The wheel and shaft that turn a servo's horn. Datum: output axis and the lower bearing's underside, in mm.
- Lower bearing 6×10×2.5 from z 0, its inner ring fixed on a post; upper one, same size, from z 5.8, its outer ring fixed.
- Driving pinion at (0, −10.8), z −0.4 to 4.4: 10 teeth, module 0.6, 25°, shift +0.2. Ratio 26:10; this gear gives 0.065 of backlash.
- Horn: 25-tooth spline, Ø5.9, up to z 13.5; self-tapping screw 2.6.
- Potentiometer blade 1.6 thick, 3 wide along x at neutral, tip z 5.2; no play in rotation.
- Fixed half ring, radii 5.3–6.7, from z 4.7 up, where y is under −1.5: stop on it at ±90°. Roof z 6.2; beyond y 6.4 it slopes down at 48°, to z 4.7 over the wheel.
- Room Ø17.1 round the wheel.
- 0.34 N m at stall, 23 N sideways at the horn; ±60° in use.
- 20,000 a year.

Wheel, shaft and spline are one glass-filled polyamide moulding, so no joint can slip. The weakest shaft section is the spline's root, 5.2 mm round the screw's hole: 0.34 N m gives about 13 MPa of shear there.

The lower bearing's outer ring turns, so it is pressed into the wheel itself, 0.04 mm tight. A shallow relief above it keeps the web off the fixed inner ring. The upper bearing sits on a journal of 6.04 against a shoulder.

The blade's slot is 1.58 wide, slightly tight on the flats, but 3.6 long and deeper than the blade, so that the blade is held only across its flats. From its floor, 1.8 mm remains to the horn screw's hole.

A 3 mm lug on the wheel meets the half ring at 90°. The gate's well lies a quarter turn from the driving pinion: at ±60° neither the gate nor the weld line opposite reaches the working teeth.

CAD program (FreeCAD, mm):

```python
"""Output gear."""

import FreeCAD as App
import Part
from FreeCAD import Vector
from math import acos, copysign, cos, pi, radians, sin, tan

CASE_W = 20
DRAFT = 0.6
SLOPE = tan(radians(DRAFT))
LEAD_IN, FINE_LEAD_IN = 0.3, 0.15
PRESS_FIT = 0.04  # the bearings' rings that turn with the output gear
PUSH_FIT = 0.02  # their standing rings, and the potentiometer's blade
STAGES = [(0.3, 12, 44), (0.3, 12, 48), (0.45, 10, 30), (0.6, 10, 26)]
TOOTH_FORMS = [(20, 0.35, 0.06), (20, 0.35, 0.05), (25, 0.2, 0.05), (25, 0.2, 0.08)]
PINION_THINNING = [0.03, 0.025, 0.015, 0.015]  # each pinion's share of the backlash; its wheel gives the rest
DEDENDUM = 1.25
OUTPUT_Z = 28.5
FACE_WIDTHS = [1.2, 2, 2.9, 4.4]
GATE_WELL_DEPTH = 0.6
OUTPUT_WELL_W, OUTPUT_GATE_R = 1.5, 5.7
SPLINE_TEETH, SPLINE_D, SPLINE_ROOT_D, SPLINE_TOP = 25, 5.9, 5.2, 42
SPLINE_CREST, SPLINE_GAP = 0.24, 0.16  # lands, in pitches
HORN_HOLE = 2.2
HORN_HOLE_DEPTH = 6
BEARING_BORE, BEARING_D, BEARING_W = 6, 10, 2.5  # MR106
INNER_RING_D, OUTER_RING_BORE, RING_RELIEF, TOP_BEARING_Z = 7.2, 8.6, 0.2, 34.3
JOURNAL_END_D = 5.92
STOP_INNER_R = 5.3
STOP_R = 6.7
STOP_W = 3
STOP_H = 1.4
STOP_BEVEL = 0.5
POT_BLADE_T = 1.6
POT_SLOT_L = 3.6
POT_SLOT_DEPTH = 3
SIDES = (-1, 1)


def polygon(points):
    return Part.makePolygon(points + points[:1])


def rectangle(length, width, z):
    x, y = length / 2, width / 2
    return polygon([Vector(-x, -y, z), Vector(x, -y, z), Vector(x, y, z), Vector(-x, y, z)])


def turned(*corners):
    """A solid of revolution about z from the corners (radius, z) of its section."""
    section = Part.Face(polygon([Vector(r, 0, z) for r, z in corners]))
    return section.revolve(Vector(0, 0, 0), Vector(0, 0, 1), 360)


def cored_hole(d, mouth, floor, lead_in=LEAD_IN, slope=0.0):
    """A hole with a lead-in at its mouth; it has the diameter d at its floor."""
    r = d / 2 + abs(floor - mouth) * slope
    return turned((0, mouth), (r + lead_in, mouth), (r, mouth + copysign(lead_in, floor - mouth)), (d / 2, floor), (0, floor))


def journal(d, root, tip, end_d):
    """A plain round seat without draft, with a lead-in down to end_d at its tip."""
    return turned((0, root), (d / 2, root), (d / 2, tip - copysign(LEAD_IN, tip - root)), (end_d / 2, tip), (0, tip))


def polar(r, angle, z=0):
    return Vector(r * cos(angle), r * sin(angle), z)


def gear_outline(module, teeth, pressure_angle, shift, thinning, first_tooth, dedendum=DEDENDUM):
    """Involute teeth, each flank in two arcs, with round roots; the first one points at the angle first_tooth."""
    pressure = radians(pressure_angle)
    pitch = module * teeth / 2
    base, tip, root = pitch * cos(pressure), pitch + module * (1 + shift), pitch - module * (dedendum - shift)
    foot = max(base, root + module / 4)
    lower, upper = ([foot + (tip - foot) * part for part in parts] for parts in ((0, 0.1, 0.3), (0.3, 0.6, 1)))

    def half(r):
        roll = acos(base / r)
        return (pi / 2 + 2 * shift * tan(pressure) - thinning / module) / teeth + tan(pressure) - pressure - tan(roll) + roll

    step = 2 * pi / teeth
    arcs = []
    for a in [radians(first_tooth) + k * step for k in range(teeth)]:
        for side in SIDES:
            for radii in (lower, upper):
                arcs.append(Part.Arc(*[polar(r, a + side * half(r)) for r in radii]))
        arcs.append(Part.Arc(*[polar(tip, a + k * half(tip)) for k in (-1, 0, 1)]))
        arcs.append(Part.Arc(polar(foot, a + half(foot)), polar(root, a + step / 2), polar(foot, a + step - half(foot))))
    edges = Part.sortEdges([arc.toShape() for arc in arcs])[0]
    return Part.Face(Part.Wire(edges))


def wheel_outline(stage, toward):
    """The wheel of a stage, a gap toward its pinion."""
    module, _, teeth = STAGES[stage]
    pressure_angle, shift, backlash = TOOTH_FORMS[stage]
    return gear_outline(module, teeth, pressure_angle, -shift, backlash - PINION_THINNING[stage], toward + 180 / teeth)


def stop_lug():
    """The lug on the output wheel; its bevel passes under the sloping roof."""
    ring = turned((STOP_INNER_R, 0), (STOP_R, 0), (STOP_R, STOP_H - STOP_BEVEL), (STOP_R - STOP_BEVEL, STOP_H), (STOP_INNER_R, STOP_H))
    return ring.common(Part.makeBox(STOP_W, CASE_W, STOP_H, Vector(-STOP_W / 2, 0, 0)))


def output_well():
    r = OUTPUT_WELL_W / 2
    a, b = Vector(0, -r, 0), Vector(OUTPUT_GATE_R, -r, 0)
    c, d = Vector(OUTPUT_GATE_R, r, 0), Vector(0, r, 0)
    return Part.Face(Part.Wire([
        Part.LineSegment(a, b).toShape(),
        Part.Arc(b, Vector(OUTPUT_GATE_R + r, 0, 0), c).toShape(),
        Part.LineSegment(c, d).toShape(),
        Part.LineSegment(d, a).toShape(),
    ]))


width, top = FACE_WIDTHS[3], SPLINE_TOP - OUTPUT_Z
shoulder = TOP_BEARING_Z - OUTPUT_Z
journal_top, web_z = shoulder + BEARING_W, BEARING_W + RING_RELIEF
step = 2 * pi / SPLINE_TEETH
tooth = [(SPLINE_D, i * SPLINE_CREST / 2) for i in SIDES] + [(SPLINE_ROOT_D, (1 + i * SPLINE_GAP) / 2) for i in SIDES]

# Spline, with a lead-in for the horn
spline = polygon([polar(d / 2, pi / 2 + (k + part) * step, journal_top) for k in range(SPLINE_TEETH) for d, part in tooth])
gear = Part.Face(spline).extrude(Vector(0, 0, top - journal_top))
gear = gear.cut(turned((SPLINE_D / 2 - LEAD_IN, top), (SPLINE_D, top), (SPLINE_D, top - SPLINE_D / 2 - LEAD_IN)))

# Wheel, shoulder and journal for the top bearing, and the stop lug
wheel = wheel_outline(3, -90).extrude(Vector(0, 0, width))
wheel = wheel.fuse(turned((0, width), (INNER_RING_D / 2 + LEAD_IN, width), (INNER_RING_D / 2, shoulder), (0, shoulder)))
wheel = wheel.fuse(journal(BEARING_BORE + PRESS_FIT, shoulder, journal_top, JOURNAL_END_D))
wheel = wheel.fuse(stop_lug().translated(Vector(0, 0, width)))
gear = wheel.fuse(gear).removeSplitter()

# Pilot hole for the horn's screw
gear = gear.cut(cored_hole(HORN_HOLE, top, top - HORN_HOLE_DEPTH, FINE_LEAD_IN, SLOPE))

# Seat of the lower bearing, and the gate's well in its rim, clear of the teeth that work under control
gear = gear.cut(cored_hole(BEARING_D - PRESS_FIT, 0, BEARING_W))
gear = gear.cut(Part.makeCylinder(OUTER_RING_BORE / 2, web_z))
gear = gear.cut(output_well().extrude(Vector(0, 0, GATE_WELL_DEPTH)))

# Slot for the potentiometer's blade: snug on the flats, so that it turns without play, but free along the slot and at the floor
slot_w = POT_BLADE_T - PUSH_FIT
gear = gear.cut(Part.Face(rectangle(POT_SLOT_L, slot_w, web_z)).extrude(Vector(0, 0, POT_SLOT_DEPTH)))
gear = gear.cut(Part.makeLoft([
    rectangle(POT_SLOT_L + 2 * LEAD_IN, slot_w + 2 * LEAD_IN, web_z),
    rectangle(POT_SLOT_L, slot_w, web_z + LEAD_IN),
], True, True))

result = gear.removeSplitter()
Part.show(result)
```
